Rear shell for a toy's hand-held remote, 60,000 a year. x across from the middle, y up from the lower edge, z towards the keys; the front shell meets it at z = 0 with an outline about 175 × 105 mm. The front shell's four posts, at x = ±68, y = 22 and x = ±58, y = 50, take 2.6 × 8 mm tapping screws; their 5.4 mm ends reach 1.5 mm past the joint.

- Two AA cells, 14.3 × 50.3 mm, side by side along x, centred on y = 70. Contacts at both ends have tabs 3 mm wide and 1 thick, with barbs that stand out 0.15 mm on each side, at x = ±27.5, y = 62.7 and 77.3, which must reach the inside.
- Battery door, 79.6 × 33.6 × 1.6 mm, same centre, flush with the back. At x = ±34 it has 8 mm cups, 7 mm deep, with M2.5 × 8 screws that stay in the door; their heads seat 2.4 mm below the back.
- Key board: rear face at z = 4.3. Its 22 keys, at x up to ±61 and y from 30 to 96, are pressed with about 3 N each.
- A 5 mm infrared lamp looks out of the top edge at x = 0, z = 0.

Children change the cells often, with a parent's screwdriver.

The cells set the depth. A 1.5 mm roof under the joint, 14.3 mm of cell, some air and the door add up to 19 mm. The bay is 56 × 30 mm, which leaves room for springs at the ends, and opens into a rebate for the door. Notches in the rebate's long sides admit a fingernail.

ABS does for the shell, with 1.6 mm walls and sides that lean 5 degrees for grip and release. But ABS threads would wear out with every change of cells. The door's screws therefore go into brass inserts, 3.5 mm across, pressed hot into 3.2 mm holes so that the plastic flows into their knurl.

Slots of 1 × 3 mm in the bay's roof pass and hold the contacts' tabs. Eight slim posts rise to z = 4.3 and prop the board near the keys, so it doesn't bend under a thumb.

Half of a 5.1 mm hole in the top edge seats the lamp; the front shell has the other half. Four screws in wells from behind close the remote.

The model, in build123d:

```python
"""Remote back."""

import math
from functools import cache
from build123d import *

def oblong(x0, x1, y0, y1, *radius):
    return [(x, y, *radius) for x, y in ((x0, y0), (x1, y0), (x1, y1), (x0, y1))]


WALL = 1.6
TAPER = 0.012
PLAY = 0.2
BORE_TAPER = 0.0095
PILOT_L = 21.5
PILOT_D = 2.08
CLEAR_D = 2.8
POST_D, WELL_D, WELL_BOSS_D, SPIGOT, SEAT = 5.5, 5.4, 8, 1.5, 3.3  # SEAT: the head, from the parting
FRONT_BACK = Plane((0, 0, 0), (0, 0, 1), (0, 1, 0))  # its x runs along z, its y along x, and its normal along y
FLAT = Plane.XY
BACK = 1
BOTTOM = -1
REMOTE_LEAN = 5
REMOTE_FRONT = 9
REMOTE_GRIP = 11.5
REMOTE_BACK = 19
REMOTE = [(0, 36, 60), (20.5, 34), (22.5, 23, 4), (51, 7, 80), (75.7, -0.6, 2), (87.8, 11.5, 3), (84.5, 37, 60), (67, 68, 35), (67.3, 92.5, 2),
          (58, 101.5, 20), (48, 105, 3), (34, 99), (18, 103.5, 90), (0, 104.3, 200)]
GRIP = [(22, 34), (23.7, 24, 4), (51.4, 8.2, 80), (75.4, 0.8, 2), (86.5, 11.9, 3), (83.3, 36.7, 60), (65.8, 67.7, 35), (66.1, 92, 2),
        (57.3, 100.4, 20), (48, 103.7, 3), (34, 97.5, 20), (23, 86, 25), (19.5, 60, 60)]
KEY_BOARD_Z = 4.3
REMOTE_SCREWS = [(x * side, y) for x, y in ((68, 22), (58, 50)) for side in (-1, 1)]
BOARD_POSTS = [(x * side, y) for x, y in ((43.7, 78), (34, 41), (10, 47), (10, 93)) for side in (-1, 1)]
AA_D = 14.3
BAY = (56, 30)
BAY_Y = 70
BAY_FLOOR = 1.5
DOOR = (80, 34)
DOOR_T = 1.6
DOOR_SCREWS = [(-34, BAY_Y), (34, BAY_Y)]
DOOR_CUP = 7
DOOR_NOTCH = (6, 0.6)  # in both long sides of the door's rebate, for a fingernail and the door's gate
INSERT_D = 3.5
INSERT_L = 4
INSERT_HOLE = 3.2  # the insert is pressed in hot, and the plastic flows into its knurl


def inset(corners, by, axis=False):
    """The outline moved inward; with axis, an edge on x = 0 stays."""
    ring = [Vector(c[0], c[1]) for c in corners]
    turn = math.copysign(1, sum(a.cross(b).Z for a, b in zip(ring, ring[1:] + ring[:1])))
    out = []
    for k, (a, b, c) in enumerate(zip(ring[-1:] + ring, ring, ring[1:] + ring[:1])):
        u, v = (b - a).normalized(), (c - b).normalized()
        du, dv = (0 if axis and not (p.X or q.X) else by * turn for p, q in ((a, b), (b, c)))
        sine = u.cross(v).Z
        p = b + ((v * du - u * dv) / sine if abs(sine) > 1e-6 else Vector(-u.Y, u.X) * du)
        out.append((round(p.X, 12), round(p.Y, 12), *(max(r - math.copysign(1, sine * turn) * by, 0.3) for r in corners[k][2:])))
    return out


def outline(corners, at, high=0):
    """A closed wire through corners (x, y), or (x, y, radius) where one is rounded."""
    ring, runs = [Vector(c[0], c[1], high) for c in corners], []
    for corner, a, b, c in zip(corners, ring[-1:] + ring, ring, ring[1:] + ring[:1]):
        u, v = (a - b).normalized(), (c - b).normalized()
        half, r = math.radians(u.get_angle(v)) / 2, corner[2] if len(corner) > 2 else 0
        reach = min(r / math.tan(half), 0.49 * (a - b).length, 0.49 * (c - b).length)
        runs.append([b + u * reach, b + (u + v).normalized() * reach * (1 - math.sin(half)) / math.cos(half), b + v * reach] if r else [b])
    edges = []
    for run, after in zip(runs, runs[1:] + runs[:1]):
        edges += [Edge.make_three_point_arc(*run)] if len(run) > 1 else []
        edges.append(Edge.make_line(run[-1], after[0]))
    return at * Wire(edges)


def prism(corners, at, z0, z1):
    return Solid.extrude(Face(outline(corners, at, z0)), at.z_dir * (z1 - z0))


def block(x0, x1, y0, y1, z0, z1, at=FLAT):
    return prism(oblong(x0, x1, y0, y1), at, z0, z1)


def tapered(corners, at, levels):
    """A solid through the outline at each level (height, inset); its flat sides are true planes."""
    loft = Solid.make_loft([outline(inset(corners, by), at, high) for high, by in levels], ruled=True)
    return Solid(Shell([Face(face.outer_wire()) if face.geom_type == GeomType.BSPLINE and face.is_planar else face for face in loft.faces()]))


def drawn(corners, at, side, low=-1, high=60, way=1):
    """An outline carried along the draw with draft: it narrows, or with way -1 widens."""
    return tapered(corners, at, [(side * low, 0), (side * high, way * TAPER * (high - low))])


def turned(profile, origin=(0, 0, 0), axis=(0, 0, 1), seam=None):
    """A solid of revolution from corners (radius, height)."""
    seam = Vector(seam) if seam else Plane(origin, z_dir=axis).x_dir
    return Solid.revolve(Face(outline(profile, Plane(origin, seam, seam.cross(Vector(axis))))), 360, Axis(origin, axis))


def about(at, side, spot, profile):
    """A profile turned about the draw; heights count from the spot, which may lie off the parting."""
    return turned(profile, at.from_local_coords((*spot, 0)[:3]), at.z_dir * side, at.x_dir + at.y_dir * 0.6)


def stud(at, side, spot, d, z0, z1, taper=0):
    """A round boss or bore along the draw, d across at z0, that grows by taper towards z1."""
    return about(at, side, spot, [(0, z0), (d / 2, z0), (d / 2 + taper * abs(z1 - z0), z1), (0, z1)])


def joined(first, *others):
    for other in others:
        first = first.fuse(other)
    return first


def above(at, side, height=0):
    return block(-200, 200, -200, 200, side * height, side * 200, at)


def meeting(screw, well_side):
    """Where a screw's well meets its post."""
    return (*screw[:2], -well_side * sum(screw[2:]))


def well(at, side, spot, grow=0, seat=SEAT):
    """The hole that a screw's head goes down."""
    return stud(at, side, meeting(spot, side), WELL_D + 2 * grow, seat - grow, 70, TAPER)


def depth(solid, at, side, spot):
    """How far a solid reaches from a spot along the draw."""
    line = Axis(at.from_local_coords((*spot, 0)[:3]), at.z_dir * side)
    return max((point - line.position).dot(line.direction) for point, _ in solid.find_intersection_points(line))


def half_shell(skin, at, side, wells=(), posts=(), inside=(), outside=(), openings=(), wall=WALL, clamps=False):
    """skin(side, 0) hollowed by skin(side, wall), with the ribs inside it, the plates outside it, its openings, wells for screw heads,
    and posts for their threads. A post's spigot enters the well opposite; with clamps, both stand back and squeeze a lug instead."""
    room, start, mouth = skin(side, wall), lambda spot: SPIGOT if clamps else 0 if spot[2] else -2, SPIGOT if clamps else -SPIGOT
    well_ends, post_ends = [meeting(screw, side) for screw in wells], [meeting(screw, -side) for screw in posts]
    bosses = [stud(at, side, spot, d, start(spot), 60, TAPER) for spots, d in ((well_ends, WELL_BOSS_D), (post_ends, POST_D)) for spot in spots]
    proud = [stud(at, side, spot, WELL_BOSS_D, 0, abs(spot[2]), TAPER) for spot in well_ends if spot[2]]
    holes = [well(at, side, screw).fuse(stud(at, side, spot, CLEAR_D, -1, SEAT + 1)) for screw, spot in zip(wells, well_ends)]
    if not clamps:
        proud += [stud(at, side, spot, POST_D - 0.1, 0.5, mouth) for spot in post_ends]
        holes = [hole.fuse(stud(at, side, spot, POST_D + 0.1, -1, SPIGOT)) for hole, spot in zip(holes, well_ends)]
    holes += [stud(at, side, spot, PILOT_D, mouth - 0.5, min(depth(room, at, side, spot) - 0.5, mouth + PILOT_L), -BORE_TAPER) for spot in post_ends]
    shell = (skin(side, 0).fuse(*outside) & above(at, side)).cut(room.cut(*inside, *bosses))
    return shell.fuse(*proud).cut(*holes, *openings)


def left_and_right(corners):
    return [corners, [(-x, y, *r) for x, y, *r in corners]]


def whole(corners):
    right, left = left_and_right(corners)
    return right + [corner for corner in left[::-1] if corner[0]]


@cache
def remote_skin(side, wall):
    sunk = 0.3 + wall / 4
    if side == BOTTOM:
        lean = math.tan(math.radians(REMOTE_LEAN))
        return tapered(whole(REMOTE), FLAT, [(sunk, wall - sunk * lean), (wall / 2 - 15.5, wall + 15.5 * lean),
                                             (wall - REMOTE_BACK, wall * 0.8 + 3.6)])
    plate = tapered(whole(REMOTE), FLAT, [(-sunk, wall), (REMOTE_FRONT - 2 - wall / 2, wall + 0.15), (REMOTE_FRONT - wall, wall * 0.9 + 1.8)])
    return plate.fuse(*(tapered(grip, FLAT, [(5, wall + 0.1), (REMOTE_FRONT - 0.4 - wall / 2, wall + 0.6), (REMOTE_GRIP - wall, wall * 0.7 + 4)])
                        for grip in left_and_right(GRIP)))


def emitter_seat():
    return stud(FRONT_BACK, BACK, (0, 0), 5.1, 100, 110)


def battery_bay(grow):
    """The bay and its door's rebate."""
    (length, width), (door_l, door_w) = BAY, DOOR
    bay = drawn(oblong(-length / 2 - grow, length / 2 + grow, BAY_Y - width / 2 - grow, BAY_Y + width / 2 + grow, 1), FLAT, BOTTOM,
                BAY_FLOOR - 1.1 * grow, 22, -1)
    rebate = [oblong(-x - grow, x + grow, BAY_Y - y - grow, BAY_Y + y + grow, r)
              for x, y, r in ((door_l / 2, door_w / 2, 3), (DOOR_NOTCH[0] / 2, door_w / 2 + DOOR_NOTCH[1], 0.5))]
    return bay.fuse(*(prism(corners, FLAT, DOOR_T + grow - REMOTE_BACK, -23) for corners in rebate))


CELL_ROW = AA_D / 2 + 0.2
CELL_ROWS = [BAY_Y - CELL_ROW, BAY_Y + CELL_ROW]


def contact_slot(way, y, grow=0):
    x = way * (BAY[0] / 2 - 0.5)
    return block(x - 0.5 - grow, x + 0.5 + grow, y - 1.5 - grow, y + 1.5 + grow, -BAY_FLOOR - 0.5, 3)


def door_seat(spot, grow=0):
    """The recess for a cup of the door, with the hole for its screw's insert."""
    floor = REMOTE_BACK - DOOR_CUP
    return joined(stud(FLAT, BOTTOM, spot, WELL_BOSS_D + 2 * (PLAY + grow), floor - grow, REMOTE_BACK + 1, TAPER),
                  stud(FLAT, BOTTOM, spot, INSERT_HOLE + 2 * grow, floor - INSERT_L - 1 - grow, floor + 1))


inside = [battery_bay(WALL), *(stud(FLAT, BOTTOM, spot, d, low, 20, TAPER) for spot in DOOR_SCREWS
                               for d, low in ((2 * INSERT_D, REMOTE_BACK - DOOR_CUP - INSERT_L - 1 - WALL), (11, REMOTE_BACK - DOOR_CUP - WALL)))]
with BuildPart() as part:
    add(half_shell(remote_skin, FLAT, BOTTOM, wells=REMOTE_SCREWS, inside=inside))
    add([stud(FLAT, BOTTOM, spot, 2.4, -KEY_BOARD_Z, REMOTE_BACK - 1, TAPER) for spot in BOARD_POSTS])
    add([battery_bay(0), emitter_seat(), *map(door_seat, DOOR_SCREWS), *(contact_slot(way, y) for way in (-1, 1) for y in CELL_ROWS)],
        mode=Mode.SUBTRACT)

result = part.part
```
